- Holds an inductive switch that looks up at a skid's runner on a roller bed.
- Datum: inner face of a vertical steel web, 5 thick, at the height of its slots. y runs inward.
- Slots: horizontal, 9 high and at least 185 long. The switch must be adjustable along them, with M8 bolts and nuts on the inside.
- Switch: 40 × 40 and 55 high, 130 g, its middle at y 65, its sensing face on top at height 96. Its M12 plug, 14 thick, points down and reaches 30 below the body. Two M5 × 45 screws pass through it in y, 20 apart, 47 below the sensing face.
- Runner underside at height 108.5; the switch's range is 20.
- Some vibration, indoors. 120 a year.

The switch's back is at y 45, while the web is at 0, so the bracket is one strip stepped twice: up the web, 40 inward, then up again behind the switch. Laser-cut and folded from 5 mm S235, it is stiff enough for 130 g and thick enough to tap M5, so the switch needs no loose nuts.

The step lies 25 to 30 above the slots, which leaves room for the M8 nuts below it. Two 9 mm holes, 28 apart, stop the bracket turning in the slot while it slides for adjustment. The strip is 56 wide to give both holes an edge.

The M5 threads sit at height 49, which brings the sensing face to 96, 12.5 under the runner and within its range. The bracket is tumbled and zinc plated.

The model, in FreeCAD:

```python
"""Switch bracket. y = 0 is the web's inner face, z = 0 the height of its slots. Here y runs outward, against the brief's, so the bracket lies at negative y."""

import FreeCAD as App
import Part
from FreeCAD import Vector

CLEAR = {4: 4.5, 5: 5.5, 6: 6.6, 8: 9, 10: 11, 12: 13.5, 14: 15.5, 16: 17.5}
BED_W = 940
BED_Z = 230
BEAM_T = 5
WEB_Y = BED_W / 2
INNER_Y = WEB_Y - BEAM_T
SLOT_Z = BED_Z + 70
ROLLER_Z = BED_Z + 116
SKID_TRACK = 800
TREAD_Y = SKID_TRACK / 2
SWITCH = 40
SWITCH_HOLE_X = 10
SWITCH_HOLE_Z = 47
SKID_SWITCH_Z = ROLLER_Z + 50
BRACKET_SLOT_X = 14
BRACKET_STEP = 30
ARM_T = 5
Y = Vector(0, 1, 0)


def holes(points, way, d, depth):
    return [Part.makeCylinder(d / 2, depth, Vector(*p), way) for p in points]


def about(size, middle=0):
    return middle - size / 2, middle + size / 2


def folded(face, back, t, r, width):
    """Sheet with two opposite square bends of inside radius r, centred on x = 0; face and back are its two sides in y and z."""
    outline = [Vector(-width / 2, y, z) for y, z in face + back[::-1]]
    sheet = Part.Face(Part.makePolygon(outline + outline[:1])).extrude(Vector(width, 0, 0))
    for corners, radius in (((face[1], back[2]), r + t), ((back[1], face[2]), r)):
        middles = [Vector(0, y, z) for y, z in corners]
        edges = [e for e in sheet.Edges if any(e.CenterOfMass.distanceToPoint(m) < 0.01 for m in middles)]
        sheet = sheet.makeFillet(radius, edges)
    return sheet


reach, high = TREAD_Y + SWITCH / 2 + ARM_T - INNER_Y, SKID_SWITCH_Z - SWITCH_HOLE_Z - SLOT_Z
face = [(0, -15), (0, BRACKET_STEP), (reach, BRACKET_STEP), (reach, high + 20)]
back = [(-ARM_T, -15), (-ARM_T, BRACKET_STEP - ARM_T), (reach - ARM_T, BRACKET_STEP - ARM_T), (reach - ARM_T, high + 20)]
bracket = folded(face, back, ARM_T, ARM_T, 4 * BRACKET_SLOT_X)
bracket = bracket.cut(holes([(x, 0, 0) for x in about(2 * BRACKET_SLOT_X)], -Y, CLEAR[8], ARM_T))
bracket = bracket.cut(holes([(x, reach, high) for x in about(2 * SWITCH_HOLE_X)], -Y, 5, ARM_T))

result = bracket
Part.show(result)
```
